- Drives a carriage along a fixed gear rack.
- Rack: module 2, 20° pressure angle, 20 mm wide, hardened. The drive's height above it can be set to suit.
- Shaft: 25 mm with an 8 x 7 x 25 parallel key. A 32 mm collar stops the part 30 mm behind the rack's front face; a 32 mm washer holds it at that front face.
- Reducer: 280 rev/min, 10.8 N m rated, 19.5 N m at peak.
- The carriage needs at least 800 mm/s and 290 N.
- A cover 160 mm wide surrounds the drive.
- Soil dust reaches the teeth. Direction changes with every bag, about 600,000 a year.
- 25 wanted yearly.

Speed and force bracket the number of teeth. At 280 rev/min, 800 mm/s needs at least 28; 290 N from 10.8 N m allows at most 37. Thirty gives a 60 mm pitch circle, 880 mm/s and 360 N.

At peak the rack pushes with 19.5 / 0.03 = 650 N. Over 20 mm of face width that bends the teeth with about 45 MPa, so wear decides the material. C45 can be induction hardened on the teeth to match the rack and withstand grit. Hardening may distort the bore, which is therefore ground afterwards.

The toothed part is as wide as the rack. A 40 mm hub carries it back to the shaft's collar, 30 mm in all, and leaves the 25 mm key its full length. About 11 mm of steel remains between keyway and tooth roots. Backlash of 0.15 mm is cut into the teeth.

The drive reverses with every bag, so the keyway has the tight fit 8 P9, which is 7.949 to 7.985 mm; the model has the middle, 7.967 mm. In a D10 sliding fit, 8.06 mm wide, the 8 mm key would have 0.06 mm of play, knock at each change of direction and in time beat the keyway out. The part is therefore pressed on over the key, before the shaft goes into the reducer. The shaft's designer is asked for 8 P9 in the shaft's keyway too.

At this volume the blank is turned, hobbed and broached with standard cutters.

The model, in CadQuery:

```python
"""Pinion."""

import math
import cadquery as cq

KEY = {25: (8, 7, 4), 30: (8, 7, 4), 40: (12, 8, 5)}
HUB_KEYWAY, KEY_GRIP = 3.3, 0.033  # depth in the hub, and how much narrower than the key it is: the middle of 8 P9
SHAFT_D = 25
MODULE = 2
PINION_TEETH = 30
BACKLASH = 0.15
RACK = 20
PINION_HUB = (40, 30)


def hub_keyway(d, length):
    width = KEY[d][0] - KEY_GRIP
    return cq.Workplane("XY").box(d / 2 + HUB_KEYWAY, width, length, centered=(False, True, False))


def involute_gap():
    """The space between two teeth of the pinion, about +x."""
    pitch_r, pressure = MODULE * PINION_TEETH / 2, math.radians(20)
    base_r, root_r, tip_r = pitch_r * math.cos(pressure), pitch_r - 1.25 * MODULE, pitch_r + MODULE + 0.5

    def flank(r, side):
        a = math.acos(min(base_r / r, 1))
        turn = (math.pi * MODULE / 2 + BACKLASH) / (2 * pitch_r) + math.tan(a) - a - math.tan(pressure) + pressure
        return (r * math.cos(turn), side * r * math.sin(turn))

    radii = [base_r + (tip_r - base_r) * k / 5 for k in range(6)]
    return (
        cq.Workplane("XY")
        .moveTo(*flank(root_r, -1))
        .lineTo(*flank(base_r, -1))
        .spline([flank(r, -1) for r in radii[1:]], includeCurrent=True)
        .lineTo(*flank(tip_r, 1))
        .spline([flank(r, 1) for r in radii[-2::-1]], includeCurrent=True)
        .lineTo(*flank(root_r, 1))
        .close()
        .extrude(RACK)
    )


PINION_D = MODULE * (PINION_TEETH + 2)


def make_pinion():
    gap = involute_gap().val()
    gaps = (
        cq.Workplane("XY")
        .polarArray(0, 180 / PINION_TEETH, 360, PINION_TEETH)
        .eachpoint(lambda loc: gap.moved(loc))
    )
    hub = cq.Workplane("XY", origin=(0, 0, RACK)).circle(PINION_HUB[0] / 2).extrude(PINION_HUB[1] - RACK)
    bore = cq.Workplane("XY").circle((SHAFT_D + 0.02) / 2).extrude(PINION_HUB[1])
    return (
        cq.Workplane("XY")
        .circle(PINION_D / 2)
        .extrude(RACK)
        .cut(gaps)
        .union(hub)
        .cut(bore)
        .cut(hub_keyway(SHAFT_D, PINION_HUB[1]))
    )


result = make_pinion()
```
